Under a robot's floor plate, a 6 mm spring steel bar twists by up to 11 degrees each way as the wheels move, and this piece is the upper half of one of its two bearings. The bar's axis runs level, 15 mm below the plate; two M4 screws, 9.5 mm to either side of that axis, come up through a separate lower half and this piece into the plate. The bar pushes up or down with about 210 N at most, dust and cleaning water reach the bearing, nobody will grease it, and the yearly need is 600.

A slow twist without grease, in the wet, suits acetal: it slides on steel and doesn't rust. Over 12 mm of length the pressure is 210 N / (6 × 12) = 2.9 MPa, which is low for it.

The block is 12 × 30 × 15 mm. Its height sets the bar's distance from the floor plate, so no spacer is needed. The half-round seat belongs to a bore of 6.2 mm, which lets the bar turn freely when the screws are tight.

The profile, seat included, is milled from 12 mm plate, with a cutter of 6 mm at most for the seat. A laser would leave the seat tapered and melted in acetal this thick, and the fumes contain formaldehyde. The two 4.5 mm screw holes run across that cut and are drilled afterwards. About 4 mm of material stays between seat and hole, and 3.25 mm outside the hole.

The part in OpenSCAD (millimetres):

```openscad
// Roll bar block. The bar's axis is the x axis; the floor plate lies on the top face, at z = 15.

$fn = 96;

CHASSIS_Z = 63;
ROLL_D = 6;
ROLL_Z = 48;
ROLL_BLOCK = [12, 30];
ROLL_SCREW_Y = 9.5;
CLEAR_4 = 4.5;
SIDES = [1, -1];

height = CHASSIS_Z - ROLL_Z;
eps = 0.01;

difference() {
    translate([-ROLL_BLOCK[0] / 2, -ROLL_BLOCK[1] / 2, 0])
        cube([ROLL_BLOCK[0], ROLL_BLOCK[1], height]);

    // Groove for the bar
    rotate([0, 90, 0])
        cylinder(d = ROLL_D + 0.2, h = ROLL_BLOCK[0] + 2 * eps, center = true);

    // Screw holes
    for (s = SIDES)
        translate([0, s * ROLL_SCREW_Y, -eps])
            cylinder(d = CLEAR_4, h = height + 2 * eps);
}
```
